- A ring turned by bare hand to pull a removable drone arm into its socket and hold it there in flight.
- Datum: the socket's mouth, on the arm's axis, outward positive.
- Socket: male Tr 38 x 2 thread, running 22 mm inward from the mouth.
- Arm: a 26 mm tube passes through the ring. The arm's shoulder faces outward at +5 mm, from 27.2 to 31 mm in diameter. A rim on the arm, 34.2 mm across, reaches +1 mm.
- An arm fitted wrongly stops 18 mm short of home. The thread must not catch then.
- The arm's seating cones push outward with up to 218 N.
- Rotor vibration at 40 Hz must not unwind it.
- Sun, dust and dew; 160 needed yearly.

Hand use and an aluminium mating thread point to acetal: it slides without grease and does not gall. Plain acetal turns chalky and brittle in the sun, so the bar must be a UV-stabilised grade. At 160 a year it is turned from bar, with no mould.

The thread is 15 mm long. An arm stopped 18 mm short therefore holds the collar 3 mm away from its first turn. Beyond the thread, a 38.8 mm relief clears the arm's rim and gives the tool a run-out.

A 5 mm lip bears on the arm's shoulder. The contact ring is 174 mm², so 218 N gives 1.3 MPa. The lip's bore is 26.6 mm, 0.3 mm clear of the tube all round.

To stop it unwinding, a groove in the lip holds a 1.5 mm O-ring. The groove is 28.4 mm across, which leaves 1.2 mm over the tube and squeezes the cord by 20%. That drag acts along the whole thread.

Outside it is 45 mm across and 25 long, with eight shallow flutes for grip and a 3 mm rounded outer edge.

CAD program (CadQuery, mm):

```python
"""Collar: its origin is the middle of its inner end, 15 mm inward of the socket's mouth when the arm is home, and x points outward."""

import math
import cadquery as cq

SOCKET_R = 103
THREAD_D, THREAD_PITCH, THREAD_DEPTH, THREAD_TIP, THREAD_ANGLE = 38, 2, 1.1, 0.8, 30  # Tr 38 x 2
THREAD_START = 16
NECK_D = THREAD_D - 2 * THREAD_DEPTH
LEAD_IN = 0.5
FERRULE_R = 120
FERRULE_LENGTH = 26
COLLAR_R, COLLAR_D, COLLAR_LENGTH, COLLAR_EDGE, COLLAR_MOUTH = 126, 45, 25, 3, 26.6
COLLAR_THREAD, COLLAR_RELIEF_D, THREAD_PLAY = 15, 38.8, 0.3
COLLAR_LIP = FERRULE_R + FERRULE_LENGTH - COLLAR_R
FLUTES, FLUTE_D, FLUTE_DEPTH, FLUTE_LENGTH = 8, 4, 0.3, 12
ORING_GROOVE_D = 28.4
ORING_GROOVE = 2
ORING_X = (COLLAR_LIP + COLLAR_LENGTH) / 2


def thread_groove(root_r, outward, first_x, turns):
    """Single turns of a right-hand trapezoidal groove along x; the first begins on +y at first_x."""
    depth = THREAD_DEPTH + 0.2
    root, mouth = THREAD_TIP / 2, THREAD_TIP / 2 + depth * math.tan(math.radians(THREAD_ANGLE / 2))
    mouth_r = root_r + outward * depth
    helix = cq.Wire.makeHelix(THREAD_PITCH, THREAD_PITCH, root_r)
    turn = (
        cq.Workplane("XZ")
        .polyline([(root_r, -root), (mouth_r, -mouth), (mouth_r, mouth), (root_r, root)])
        .close()
        .sweep(cq.Workplane(obj=helix), isFrenet=True)
        .val()
    )
    return [
        turn.moved(cq.Location(cq.Plane.named("YZ", origin=(first_x + k * THREAD_PITCH, 0, 0))))
        for k in range(turns)
    ]


r, bore, relief = COLLAR_D / 2, (NECK_D + THREAD_PLAY) / 2, COLLAR_RELIEF_D / 2
collar = (
    cq.Workplane("XY")
    .moveTo(0, bore + THREAD_DEPTH + 0.2)
    .lineTo(THREAD_DEPTH + 0.2, bore)
    .lineTo(COLLAR_THREAD, bore)
    .lineTo(COLLAR_THREAD, relief)
    .lineTo(COLLAR_LIP, relief)
    .lineTo(COLLAR_LIP, COLLAR_MOUTH / 2)
    .lineTo(COLLAR_LENGTH, COLLAR_MOUTH / 2)
    .lineTo(COLLAR_LENGTH, r - COLLAR_EDGE)
    .tangentArcPoint((COLLAR_LENGTH - COLLAR_EDGE, r), relative=False)
    .lineTo(LEAD_IN, r)
    .lineTo(0, r - LEAD_IN)
    .close()
    .revolve(360, (0, 0, 0), (1, 0, 0))
)
collar = collar.cut(
    cq.Workplane("YZ", origin=(ORING_X, 0, 0)).circle(ORING_GROOVE_D / 2).extrude(ORING_GROOVE / 2, both=True)
)

first = (SOCKET_R + THREAD_START + THREAD_PITCH / 2 - COLLAR_R) % THREAD_PITCH - THREAD_PITCH
for groove in thread_groove(bore + THREAD_DEPTH, -1, first + 0.1, 9):
    collar = collar.cut(cq.Workplane(obj=groove))

flutes = (  # finger flutes
    cq.Workplane("YZ")
    .polarArray(r - FLUTE_DEPTH + FLUTE_D / 2, 180 / FLUTES, 360, FLUTES)
    .circle(FLUTE_D / 2)
    .extrude(FLUTE_LENGTH)
)
collar = collar.cut(flutes)

result = collar
```
